A 1.5 kg display stands on a metal post on top of a plastic console in an aircraft cabin. People will steady themselves on it. Something under the console's top has to take the post's screws and spread their pull. Datum: the post's front face, on the console's middle line, x forward.

- Console top: ABS, 3 mm thick. Its flat inner face is 109 mm wide.
- Post foot: 6.35 mm thick, from x −86 to 0, 100 mm wide.
- Four M5 × 16 screws from above, at x −74 and −34 and y ±32 mm.
- A 12 mm cable hole is centred at x 23.
- A hand pushes or pulls with 200 N, 430 mm above the console.
- There is no room for a spanner underneath once the console is mounted.
- 25 a year.

Loose nuts would need a spanner and would pull through the plastic, so one tapped plate takes all four screws.

A pull of 200 N at 430 mm is 86 N m. Tipping about the foot's aft edge, it loads each of the two far screws with about 785 N. M5 threads in 6.35 mm of 6061-T6 carry that easily. The thickness also suits the screws: 6.35 + 3 + 6.35 = 15.7 mm, so a 16 mm screw fills the thread.

The plate is 100 × 96 mm. It stays on the console's 109 mm flat and clear of the curved edges. Its front edge is at x 12, which leaves 5 mm to the cable hole, and it reaches just past the foot's aft edge, where the plastic is squeezed most. It is laser-cut with 8 mm corners, tapped in a jig and tumbled.

CAD program (FreeCAD, mm):

```python
"""Post backing."""

import FreeCAD as App
import Part
from FreeCAD import Vector

PLATE = 6.35
POST_BOLTS = [(x, y) for x in (-74, -34) for y in (-32, 32)]
BACKING_X, BACKING_L, BACKING_W = -38, 100, 96  # tapped plate under the console's top


def drill(shape, x, y, d, depth):
    """A hole up through the shape from z = 0."""
    return shape.cut(Part.makeCylinder(d / 2, depth, Vector(x, y, 0)))


def cut_plate(thickness):
    plate = Part.makeBox(
        BACKING_L,
        BACKING_W,
        thickness,
        Vector(BACKING_X - BACKING_L / 2, -BACKING_W / 2, 0),
    )
    corners = [
        e
        for e in plate.Edges
        if abs(e.Vertexes[0].Z - e.Vertexes[-1].Z) > thickness / 2
    ]
    return plate.makeFillet(8, corners)


thickness = PLATE
holes = [(x, y, 5) for x, y in POST_BOLTS]

part = cut_plate(thickness)
for x, y, d in holes:
    part = drill(part, x, y, d, thickness)

result = part
Part.show(result)
```
